Mount a small servo motor on a robot's elbow housing so that its pinion meshes correctly and the gear grease stays in.

Origin: motor axis, on the housing's milled face. The driven shaft is at (40, 0), in an open room 54 mm across. Its wheel's teeth lie 6 to 17 mm inside the face; the pinion's, 34 mm across, lie 15 to 28 mm from the motor's own face.

The motor has a 60 mm square flange, a 50 mm pilot 3 mm high, and M4 holes at (±24.75, ±24.75). The housing has M4 threads at (−24.75, ±24.75), M5 threads at (78, −21) and (69, 16), and seats for 4 mm dowels at (17, −26.5) and (81, 0). Free room: x −38 to 95, y −32 to 34.

The motor weighs 1.4 kg and peaks at 1.6 N m. 3,000 a year.

The gears set the thickness. For the pinion to cover the wheel's full width, the motor must stand 9 to 11 mm off the housing. I use 10 mm plate in 6061-T6, which overlaps by 1 mm at each end.

The centre distance depends on the motor's seat and the two dowel holes, so those are machined in one set-up. The laser cuts only the outline and a rough 46 mm window. The seat is bored 50 H7 right through, and the pinion passes it with 8 mm to spare on each side. A counterbore 1.6 mm deep round it takes an O-ring, and sealant closes the joint with the housing.

Two motor screws go through the plate into the housing. The other two can't: they would land 29 mm from the driven shaft, at the very edge of its 27 mm radius room. They thread into the plate instead. Their holes come out at that edge, where the sealant has no land, so the screws are set with threadlocker to keep the grease in. One corner is cut off where nothing is bolted.

The model, in build123d:

```python
"""J4 motor plate. x and y run as in the brief, but the motor's axis stands at (92, 33). The housing's face is at z = 57, the motor's at z = 47."""

import math
from collections import namedtuple
from types import SimpleNamespace as Sizes
from build123d import *

Turned = namedtuple("Turned", "start outside inside edge cone", defaults=((), 0.5, None))  # cone, to enter a lip seal: which end, its diameter, length
Flat = namedtuple("Flat", "plane corners height fit", defaults=("",))  # a milled face, free up to that height; fit: of a slot's width
Bore = namedtuple("Bore", "plane steps points", defaults=([(0, 0)],))  # steps: (diameter, depth) or (diameter, depth, "H7")
Holes = namedtuple("Holes", "plane points d depth thread threaded sink reamed pitch tip", defaults=(0, 0, 0, False, 0, 140))  # tip: the angle of the drill's point
Screws = namedtuple("Screws", "plane points size length grip kind", defaults=("ISO4762",))  # plane: the tapped face
Gear = namedtuple("Gear", "module teeth start end blank key screw_at", defaults=(None, None))
Groove = namedtuple("Groove", "plane d island depth")  # in a face, round its origin


def circle_of(diameter, count, first=0.0):
    turns = [math.radians(first + 360 * k / count) for k in range(count)]
    return [(diameter / 2 * math.cos(t), diameter / 2 * math.sin(t)) for t in turns]


def oblong(u0, u1, v0, v1, radius=0):
    return [(u0, v0, radius), (u1, v0, radius), (u1, v1, radius), (u0, v1, radius)]


def flipped(points):
    """Points of a face as the face behind it sees them."""
    return [(u, -v) for u, v in points]


def back(plane, station):
    """The face at a station of an axis that looks back along it."""
    return Plane(plane.offset(station).origin, plane.x_dir, -plane.z_dir)


def placed(plane, u, v, turn=0):
    return Plane(plane.location * Pos(u, v) * Rot(0, 0, turn))


UP = Plane.XY
LEAD_IN = 0.5
PITCH = {3: 0.5, 4: 0.7, 5: 0.8, 6: 1, 8: 1.25, 10: 1.5, 12: 1.75, 16: 2}
TAP_DRILL = {3: 2.5, 4: 3.3, 5: 4.2, 6: 5, 8: 6.8, 10: 8.5, 12: 10.2, 16: 14}
CLEARANCE = {3: 3.4, 4: 4.5, 5: 5.5, 6: 6.6, 8: 9, 10: 11, 12: 13.5, 16: 18}
CORD_DEPTH = 1.6
CORD_ROOM = 2.5
DOWEL = Sizes(d=4, length=12, hole=7, slot=1.5)  # a slot is so much longer than its dowel is thick


def tapped(screws, through=0):
    """The tapped holes for a set of screws: blind, or through that thickness."""
    pitch, inside = PITCH[screws.size], screws.length - screws.grip
    thread = through or math.ceil(inside + 1.5 * pitch)
    return Holes(screws.plane, screws.points, TAP_DRILL[screws.size], through or thread + 2 * pitch, screws.size, thread)


def cleared(screws, plane=None, depth=None):
    """Their clearance holes, from the heads' side unless another face is given."""
    sink = 2.24 * screws.size if screws.kind == "ISO10642" else 0
    return Holes(plane or screws.plane.offset(screws.grip), screws.points, CLEARANCE[screws.size], depth or screws.grip, sink=sink)


def dowel_holes(plane, points, depth=DOWEL.hole, d=DOWEL.d):
    return Holes(plane, points, d, depth, reamed=True)


def sealed(pilot, depth, cord=CORD_DEPTH):
    """The steps of a pilot's seat with its O-ring."""
    return [(pilot + 2 * CORD_ROOM, cord), (pilot, depth, "H7")]


ROLL_MOTOR = Sizes(frame=60, pilot=50, circle=70, screw=4, screws=4, shaft=14, out=28, lengths=(6, 45, 32, 22), watts=200, torque=0.64, amps=1.6, rpm=5000, grams=1400)
SHANK = Sizes(tail=8, pitch=1, threaded=7, nut=(13, 4), collar=15)


def pinion_wheel(module, teeth, start, end, bearings):
    """Its hub bears on the rear bearing's inner ring."""
    return Gear(module, teeth, start, end, Turned(start, [(module * (teeth + 2), end), (SHANK.collar, bearings[0])], [(SHANK.tail, bearings[0])], 0.3), SHANK.tail)


ELBOW_BOX = Sizes(under=57, back=58, front=198, near=67, far=70, crease=151, nose=36, ledge=(96, 104, 6))  # ledge: where it begins and ends, how far the neck stands back
J4_MOTOR_FACE = 47
J4_PINION = Gear(1, 32, 15, 28, Turned(5, [(26, 15), (34, 28)], [(14, 28)], 0.3), 14, 9)
J4_SHAFT_BEARINGS = (80, 113)
J4_WHEEL = pinion_wheel(1, 48, 63, 74, J4_SHAFT_BEARINGS)
J4_SHAFT_AXIS = Plane((132, 33, 0))
J4_MOTOR_AXIS = Plane(J4_SHAFT_AXIS.origin - (J4_WHEEL.module * (J4_WHEEL.teeth + J4_PINION.teeth) / 2, 0, 0))
J4_SEAT = back(J4_MOTOR_AXIS, J4_MOTOR_FACE)
J4_PLATE = [(60, 2, 4), (182, 2, 6), (182, 42, 6), (152, 64, 6), (60, 64, 4)]
J4_PLATE_DOWELS = [(109, 6.5), (173, 33)]
J4_PLATE_SCREWS = Screws(back(UP, ELBOW_BOX.under), [(170, -12), (161, -49)], 5, 20, ELBOW_BOX.under - J4_MOTOR_FACE)


def corners(points, inset=0.0, least=1):
    """An outline drawn in by inset: for each corner its one point, or start, middle, end and centre of its round."""
    p = [Vector(u, v) for u, v, *_ in points]
    sense = math.copysign(1, sum(a.cross(b).Z for a, b in zip(p, p[1:] + p[:1])))
    out = []
    for k, here in enumerate(p):
        a, b = (here - p[k - 1]).normalized(), (p[(k + 1) % len(p)] - here).normalized()
        turn = math.atan2(a.cross(b).Z, a.dot(b)) * sense
        inward = Vector(-(a + b).Y, (a + b).X).normalized() * sense
        here += inward * (inset / math.cos(turn / 2))
        if len(points[k]) < 3 or not points[k][2]:
            out.append([here])
            continue
        convex = math.copysign(1, turn)
        r = max(points[k][2] - convex * inset, least)
        run, centre = r * abs(math.tan(turn / 2)), here + inward * (convex * r / math.cos(turn / 2))
        out.append([here - a * run, centre - inward * (convex * r), here + b * run, centre])
    return out


def sketch(points, plane=Plane.XY, inset=0.0):
    """The face inside an outline, looking the way of its plane."""
    clockwise = sum(a[0] * b[1] - a[1] * b[0] for a, b in zip(points, [*points[1:], points[0]])) < 0
    found = corners(points[::-1] if clockwise else points, inset)
    edges = []
    for here, following in zip(found, found[1:] + found[:1]):
        if len(here) > 1:
            edges.append(Edge.make_three_point_arc(*here[:3]))
        edges.append(Edge.make_line(here[:3][-1], following[0]))
    face = Face(Wire(edges))
    return plane * (face if face.normal_at().Z > 0 else -face)


def hole_section(holes):
    r = (holes.thread or holes.d) / 2
    mouth = [(0, 1), (holes.sink / 2, 1), (holes.sink / 2, 0), (r, r - holes.sink / 2)] if holes.sink else [(0, 1), (r, 1)]
    core = [(r, -holes.threaded), (holes.d / 2, -holes.threaded)] if 0 < holes.threaded < holes.depth else []
    r = holes.d / 2 if core else r
    return [*mouth, *core, (r, -holes.depth), (0, -holes.depth - r / math.tan(math.radians(holes.tip / 2)))]


def bore_section(bore):
    points, top = [(0, 0)], 0
    for d, depth, *fit in bore.steps:
        points += [(d / 2 + LEAD_IN, -top), (d / 2, -top - LEAD_IN)] if fit else [(d / 2, -top)]
        points.append((d / 2, -depth))
        top = depth
    return [*points, (0, -top)]


def machine(*features):
    """Cuts flats, bores and holes into the piece that is being built."""
    patterns = {Bore: [], Holes: []}
    for feature in features:
        if isinstance(feature, Flat):
            extrude(sketch(feature.corners, feature.plane), feature.height, mode=Mode.SUBTRACT)
        elif isinstance(feature, Groove):
            section = sketch(oblong(feature.island / 2, feature.d / 2, -feature.depth, 0), Plane.XZ)
            add(feature.plane * Solid.revolve(section, 360, Axis.Z), mode=Mode.SUBTRACT)
        else:
            section = bore_section(feature) if isinstance(feature, Bore) else hole_section(feature)
            tool = Solid.revolve(sketch(section, Plane.XZ), 360, Axis.Z)
            patterns[type(feature)] += [feature.plane * Pos(*p) * tool for p in feature.points]
    for pattern in filter(None, patterns.values()):
        add(pattern, mode=Mode.SUBTRACT)


def rod(plane, d, start, end, taper=0):
    """A round boss or room between two stations, narrowing from the first by taper."""
    base, length = plane.offset(start) if end > start else back(plane, start), abs(end - start)
    if taper:
        return Solid.make_cone(d / 2, d / 2 - length * math.tan(math.radians(taper)), length, base)
    return Solid.make_cylinder(d / 2, length, base)


def motor_screws(motor, seat):
    return Screws(seat, circle_of(motor.circle, motor.screws, 45), motor.screw, {8: 20, 5: 16, 4: 12}[motor.screw], motor.lengths[0])


J4_MOTOR_SCREWS = motor_screws(ROLL_MOTOR, J4_SEAT)._replace(points=circle_of(ROLL_MOTOR.circle, 4, -45)[:2])
J4_LONG_SCREWS = Screws(back(J4_MOTOR_AXIS, ELBOW_BOX.under), circle_of(ROLL_MOTOR.circle, 4, 135)[:2], 4, 25, J4_PLATE_SCREWS.grip + ROLL_MOTOR.lengths[0])
Plate = namedtuple("Plate", "outline plane thick windows cuts", defaults=((), ()))
Round = namedtuple("Round", "d u v", defaults=(0, 0))
J4_MOTOR_PLATE = Plate(J4_PLATE, UP.offset(J4_MOTOR_FACE), J4_PLATE_SCREWS.grip, [Round(ROLL_MOTOR.pilot - 4, *tuple(J4_MOTOR_AXIS.origin)[:2])],
                       [Bore(J4_SEAT, sealed(ROLL_MOTOR.pilot, J4_PLATE_SCREWS.grip + 0.5)), tapped(J4_MOTOR_SCREWS, J4_PLATE_SCREWS.grip),
                        cleared(J4_LONG_SCREWS, J4_SEAT, J4_PLATE_SCREWS.grip), cleared(J4_PLATE_SCREWS),
                        dowel_holes(back(UP, J4_MOTOR_FACE), flipped(J4_PLATE_DOWELS), J4_PLATE_SCREWS.grip + 1)])
plate = J4_MOTOR_PLATE

with BuildPart() as part:
    for shape, mode in ((plate.outline, Mode.ADD), *((window, Mode.SUBTRACT) for window in plate.windows)):
        if isinstance(shape, Round):
            add(rod(placed(plate.plane, shape.u, shape.v), shape.d, 0, plate.thick), mode=mode)
        else:
            extrude(sketch(shape, plate.plane), plate.thick, mode=mode)
    machine(*plate.cuts)

result = part.part
```
